One steered wheel of a rack shuttle hangs from this bracket. x runs forward and y outward from the shuttle's centre, z up from the rail, in mm.

- Steering bearing, 66 x 8: axis x 360, y 276, underside at z 145.2. A ring with six M3 screws on a 74 circle clamps it from above.
- Steering gearmotor, 36 diameter: hangs at x 360, y 158.8, slides ±2 in y, and is held by M4 screws 30 to either side in x.
- Beam flange: top at z 143, M5 threads at y 200, x 280, 335, 392.
- Cross rail: face at x 266, M5 screws at y 225 and 295, z 148.
- Steering stops: M4, 50 from the axis, at 120° and 300°.
- Sensor posts: M3 at (285, 262), (285, 316), (398, 302).
- Other posts: M5 at (296, 127), M4 at (321, 200).
- Cables pass near (298, 164).

The wheel pushes up with 490 N, 19 off the axis, and 108 N along the rail. 600 a year.

At rail level, 108 N acts about 149 mm below the bearing and gives 16 N m. The offset wheel load adds 490 x 0.019 = 9 N m. A flat 10 mm plate of 6061, screwed to both beam and rail, takes this from two directions. It is cut to outline, then bored and tapped, nearly all from the top.

The bearing's seat is 66 mm and 7.8 mm deep, over a lip with a 61 mm opening. The 8 mm ring stands 0.2 mm proud, so the clamp ring presses on the bearing and not on the plate.

The gearmotor hangs through a slot 40 mm wide and 42 long, which leaves room for its ±2 mm of belt adjustment. A 46 x 30 mm window lets the cables down, and there is a second one, 30 x 34. Two M5 threads in the edge, 11.5 mm deep, pull the plate against the rail.

CAD program (build123d, mm):

```python
"""Left corner bracket."""

import math
from build123d import *

PITCH = {3: 0.5, 4: 0.7, 5: 0.8, 6: 1, 8: 1}  # M8 x 1 is a fine thread
CLEAR = {3: 3.4, 4: 4.5, 5: 5.5, 6: 6.6}
LEAD_IN = 0.5
HTD = 5
CORNER_X, CORNER_Y = 360, 276
STEER_BEARING = (50, 66, 8)  # clamped on h6 and in H7
SEAT_LIP_D = 61
BRACKET_Z, BRACKET_X, BRACKET_Y = (143, 153), (266, 404), (119, 326)
SEAT_DEPTH = STEER_BEARING[2] - 0.2  # the outer ring stands proud, so that the clamp ring squeezes it
CLAMP_PCD = 74
STEER_TEETH = (48, 16)
STEER_BELT = 400
BUMPER_R = 50
BUMPER_ANGLES = (120, 300)
STEER_MOTOR_D = 36
MOTOR_PLATE_SCREW = 30
TENSION = 2
CLIP_AT = (312, 200)
CLIP_ARM = 9
BRACKET_SCREW_X, RAIL_SCREW_Y = (280, 335, 392), (225, 295)
CABLE_WINDOW = (298, 164, 46, 30)  # x, y, length, width
LIGHT_WINDOW = (297, 232, 30, 34)
FLANGE_HOLE_Y = 200
TOP_SCREW_AT = (296, 127)
SENSOR_POSTS = ((285, 262), (285, 316), (398, 302))
UP = (0, 0, 1)
AFT = (-1, 0, 0)
TOP = (Align.CENTER, Align.CENTER, Align.MAX)
SIDES = (1, -1)


def sin(degrees):
    return math.sin(math.radians(degrees))


def cos(degrees):
    return math.cos(math.radians(degrees))


def at(x, y, z, axis=UP, across=None):
    """A place whose own z points along axis and whose own x along across."""
    return Location(Plane((x, y, z), x_dir=across, z_dir=axis))


def ring_of(count, pcd, z, axis=UP, start=0):
    return [at(pcd / 2 * cos(start + 360 * k / count), pcd / 2 * sin(start + 360 * k / count), z, axis) for k in range(count)]


def pitch_r(teeth):
    return teeth * HTD / math.tau


def belt_centres(length, large, small):
    """The distance between two pulleys that a belt of this length gives."""
    step, centres = pitch_r(large) - pitch_r(small), length / 4
    for _ in range(30):
        lean = math.asin(step / centres)
        centres = (length - (large + small) * HTD / 2 - 2 * lean * step) / (2 * math.cos(lean))
    return centres


STEER_CENTRES = belt_centres(STEER_BELT, *STEER_TEETH)
STEER_MOTOR_Y = CORNER_Y - STEER_CENTRES


def drilled(d, depth):
    Cylinder(d / 2, depth, align=TOP, mode=Mode.SUBTRACT)


def tapped(size, depth):
    """A blind thread, drilled three pitches deeper."""
    drilled(size, depth)
    drilled(size - PITCH[size], depth + 3 * PITCH[size])


def lead_in(d):
    Cone(d / 2, d / 2 + LEAD_IN, LEAD_IN, align=TOP, mode=Mode.SUBTRACT)


def outline(points, radius=0):
    """A flat shape through points; a third number, or else radius, rounds that corner."""
    with BuildSketch() as shape:
        Polygon(*[p[:2] for p in points], align=None)
        for p in points:
            if r := p[2] if len(p) > 2 else radius:
                fillet(shape.vertices().sort_by_distance((*p[:2], 0))[0], r)
    face = shape.face()
    return face if face.normal_at().Z > 0 else -face


(x0, x1), (y0, y1), (low, top) = BRACKET_X, BRACKET_Y, BRACKET_Z
with BuildPart() as bracket:
    with BuildSketch(Plane.XY.offset(low)):
        add(outline([(x0, y0, 0), (x1, y0, 12), (x1, y1, 8), (x0, y1, 0)]))
        for x, y, length, width in (CABLE_WINDOW, LIGHT_WINDOW):
            with Locations((x, y)):
                RectangleRounded(length, width, 8, mode=Mode.SUBTRACT)
        with Locations((CORNER_X, STEER_MOTOR_Y)):
            SlotCenterToCenter(TENSION, STEER_MOTOR_D + 4, rotation=90, mode=Mode.SUBTRACT)
    extrude(amount=top - low)
    with Locations((CORNER_X, CORNER_Y, top)):
        drilled(SEAT_LIP_D, top - low)
        drilled(STEER_BEARING[1], SEAT_DEPTH)
        lead_in(STEER_BEARING[1])
        with Locations(ring_of(6, CLAMP_PCD, 0, start=30)):
            drilled(3, top - low)
        with Locations([(BUMPER_R * cos(a), BUMPER_R * sin(a)) for a in BUMPER_ANGLES], [(s * MOTOR_PLATE_SCREW, -STEER_CENTRES) for s in SIDES]):
            drilled(4, top - low)
    with Locations((CLIP_AT[0] + CLIP_ARM, CLIP_AT[1], top)):
        drilled(4, top - low)
    with Locations([(*p, top) for p in SENSOR_POSTS]):
        drilled(3, top - low)
    with Locations((*TOP_SCREW_AT, top)):
        drilled(5, top - low)
    with Locations([(x, FLANGE_HOLE_Y, top) for x in BRACKET_SCREW_X]):
        drilled(CLEAR[5], top - low)
    with Locations([at(x0, y, (low + top) / 2, AFT) for y in RAIL_SCREW_Y]):
        tapped(5, 11.5)

result = bracket.part
```
